Twenty 3.5 mm balls lock a prosthetic hand in its forearm. Design the part behind them that keeps them out, and lets them fall back by at least 0.4 mm when the wearer lifts it. Heights count from the plug's forearm end: ball centres at 6.4 mm, with their inner points on a 29.74 mm circle. The part slides on a 26 mm stem with two flats 17.5 mm apart and 2 mm corners, between a plate at 3.6 mm and a shoulder at 11 mm. A wave spring, 26.4 to 29.6 mm across, 4.2 mm high when free and of 4 N/mm, presses on it from a face at 12.4 mm. Two release slides stand on its top, 10.7 mm either side of the axis over the flats, each held by an M2 screw. The pull must stay under 15 N, and the balls roll round it whenever the wrist turns. Yearly need: 150.

A land of 29.7 mm backs the balls, and below it a 35-degree ramp leads down to a waist of 28.6 mm. The land starts at 6 mm, 0.4 mm below the ball centres, so the lock is safe at rest. Lifted 1.7 mm, the sleeve brings its waist behind the balls, and they drop about 0.5 mm.

The sleeve is 5.7 mm high, which leaves exactly that stroke under the shoulder. The spring then gives 1.1 x 4 = 4.4 N at rest and 2.8 x 4 = 11.2 N when lifted.

Its bore follows the flatted stem with 0.12 mm of play. That stops it turning, and leaves about 6 mm of metal over each flat for the M2 threads.

Balls rolling under load would dent soft steel, so it is stainless 420, turned, with its bore milled, and the land is hardened and ground.

CAD program (FreeCAD, mm):

```python
"""Lock sleeve."""

import math
import FreeCAD as App
import Part
from FreeCAD import Vector

CAGE_H = 12.4
STEM_D, STEM_AF, STEM_CORNER, STEM_Z, RUNNING = 26, 17.5, 2, 3.6, 0.12  # the sleeve slides on the coupling body's flatted stem
SLEEVE_Z = STEM_Z
SLEEVE_TOP = 9.3
LAND_D = 29.7
LAND_Z = 6
LAND_RAMP = 35
WAIST_D = 28.6
LEG_X = 10.7
Z = Vector(0, 0, 1)


def turned(*profile):
    """Revolves (radius, z) points about z."""
    points = [Vector(r, 0, z) for r, z in profile]
    half = Part.Face(Part.makePolygon(points + points[:1]))
    return half.revolve(Vector(0, 0, 0), Z, 360)


def stem(height, play=0.0):
    width = STEM_AF + play
    flats = Part.makeBox(width, 2 * STEM_D, height, Vector(-width / 2, -STEM_D, 0))
    body = Part.makeCylinder((STEM_D + play) / 2, height).common(flats).Solids[0]
    corners = [e for e in body.Edges if e.BoundBox.ZLength > height / 2 and abs(e.CenterOfMass.y) > 1]
    return body.makeFillet(STEM_CORNER + play / 2, corners)


WAIST_Z = LAND_Z - (LAND_D - WAIST_D) / 2 / math.tan(math.radians(LAND_RAMP))

land, waist = LAND_D / 2, WAIST_D / 2
lock = turned((0, SLEEVE_Z), (waist, SLEEVE_Z), (waist, WAIST_Z), (land, LAND_Z), (land, SLEEVE_TOP), (0, SLEEVE_TOP))
lock = lock.cut(stem(CAGE_H, RUNNING))
for x in (-LEG_X, LEG_X):
    lock = lock.cut(Part.makeCylinder(2 / 2, SLEEVE_TOP - SLEEVE_Z, Vector(x, 0, SLEEVE_TOP), -Z))

result = lock
Part.show(result)
```
